Please design the lid of a furnace's inner casing. It shuts in the fibre lining, and it also has to steady the muffle against the housing's rear panel.

All sizes in mm from the bench under the middle of the front, y back and z up. The casing's side flanges, x 162 to 180 on each side, have their tops at z 407, level with the lining. The fixings there are at x ±171, y 124 and 270, and a heat shield's feet share them. The front frame's rear face is at y 66, and the casing ends at y 305. The rear panel's inner face is at y 389, with fixings at x ±150, z 398. Cooling air rises between casing and rear panel and must get past. The shield hangs over the lid at z 419.

Someone leaning on the shut door pushes the muffle back with 80 N. I estimate 200 °C at the lid in a long hold. Volume is 1,000 a year.

Two jobs meet here, closing the casing and bracing it, and one sheet can do both. The lid is a flat 360 × 239 mm plate with two stays, 30 mm wide, that run on to the rear panel. Each ends in an 18 mm flange, bent down, with a 3.2 mm hole for a tapping screw. Between the stays 270 mm stay open for the rising air.

Each stay takes 40 N. As a 1 mm strip, 83 mm long and hinged at both ends, it would buckle only at π² × 200,000 × 2.5 / 83² = 716 N. The screw sits 9.5 mm below the strip, which adds bending of 40 × 9.5 / 5 = 76 MPa, well below yield.

The material is stainless 430, laser-cut and bent. It withstands the heat without a coating, and over 360 mm and 180 K it grows by 0.7 mm, where 304 would grow by 1.1. The four fixing holes are 4.8 mm for 4.2 mm screws.

CAD program (build123d, mm):

```python
"""Casing lid."""

from build123d import *

WIDTH, DEPTH, HEIGHT = 385, 390, 430
SKIN = 1
SIDE_X = WIDTH / 2
BACK_Y = DEPTH - SKIN
FRAME_Y = 65
FLANGE_X = 180
WALL_Z = 160
STAY_X = 150
STAY_W = 30
LID_YS = (124, 270)
CLEAR = 4.8
PILOT = 3.2
MID_Z = 281
MOUTH_H = 132
BOARD, THIN_BOARD, HEATER_T = 25, 20, 15
REAR_Y = 255
INNER_H = MOUTH_H + 2 * (HEATER_T + BOARD)
OUTER_H = INNER_H + 2 * THIN_BOARD
CASE_Y, CASE_END = FRAME_Y + SKIN, REAR_Y + 2 * BOARD
CASE_TOP = MID_Z + OUTER_H / 2
UP = (0, 0, 1)
BACK = (0, 1, 0)
BOTH = (-1, 1)


def seats(points, way):
    """Places for fasteners and fittings: z points along way, out of the work."""
    return [Plane(p, x_dir=(0, 1, 0) if way[0] else (1, 0, 0), z_dir=way).location for p in points]


LID_SCREWS = seats([(s * (FLANGE_X - 9), y, CASE_TOP + 2 * SKIN) for s in BOTH for y in LID_YS], UP)
REAR_HALF = [*[(SIDE_X - 12, z) for z in (40, 220, 400)], (80, WALL_Z - 8), (80, HEIGHT - 12), (STAY_X, CASE_TOP - 9)]
REAR_SCREWS = seats([(s * x, DEPTH, z) for s in BOTH for x, z in REAR_HALF], BACK)


def block(x, y, z, mode=Mode.ADD):
    """A box between the limits x, y and z, in the part being built."""
    with Locations((min(x), min(y), min(z))):
        Box(abs(x[1] - x[0]), abs(y[1] - y[0]), abs(z[1] - z[0]), align=Align.MIN, mode=mode)


def holes(places, d, reach=7):
    with Locations(*places):
        Cylinder(d / 2, 2 * reach, mode=Mode.SUBTRACT)


def prism(plane, corners, start, end, rounds=()):
    """A polygon drawn out along the plane's axis; rounds pairs corners with their radii."""
    way = sum(plane.z_dir)
    with BuildPart() as solid:
        with BuildSketch(plane.offset(way * start)) as outline:
            Polygon(*corners, align=None)
            for corner, radius in rounds:
                fillet(outline.vertices().sort_by_distance(corner)[0], radius)
        extrude(amount=end - start, dir=plane.z_dir * way)
    return solid.part


def folded(plane, corners, start, end, t=SKIN, r=None):
    """Bent sheet: the corners trace one face, and the metal lies on their left."""
    face = [Vector(corner) for corner in corners]
    lefts = [Vector(a.Y - b.Y, b.X - a.X).normalized() for a, b in zip(face, face[1:])]
    back = [p + (a + b) * (t / (1 + a.dot(b))) for p, a, b in zip(face, [lefts[0], *lefts], [*lefts, lefts[-1]])]
    rounds = []
    for p, q, a, b in zip(face[1:], back[1:], lefts, lefts[1:]):
        outside, inside = (p, q) if a.cross(b).Z > 0 else (q, p)
        rounds += [(outside, (r or t) + t), (inside, r or t)]
    return prism(plane, [*face, *back[::-1]], start, end, rounds)


with BuildPart() as lid:
    block((-FLANGE_X, FLANGE_X), (CASE_Y, CASE_END), (CASE_TOP, CASE_TOP + SKIN))
    for s in BOTH:  # stays take the door's push
        add(folded(Plane.YZ, [(BACK_Y, CASE_TOP - 17), (BACK_Y, CASE_TOP + SKIN), (CASE_END, CASE_TOP + SKIN)], s * STAY_X - STAY_W / 2, s * STAY_X + STAY_W / 2))
    holes(LID_SCREWS, CLEAR)
    holes(REAR_SCREWS, PILOT)

result = lid.part
```
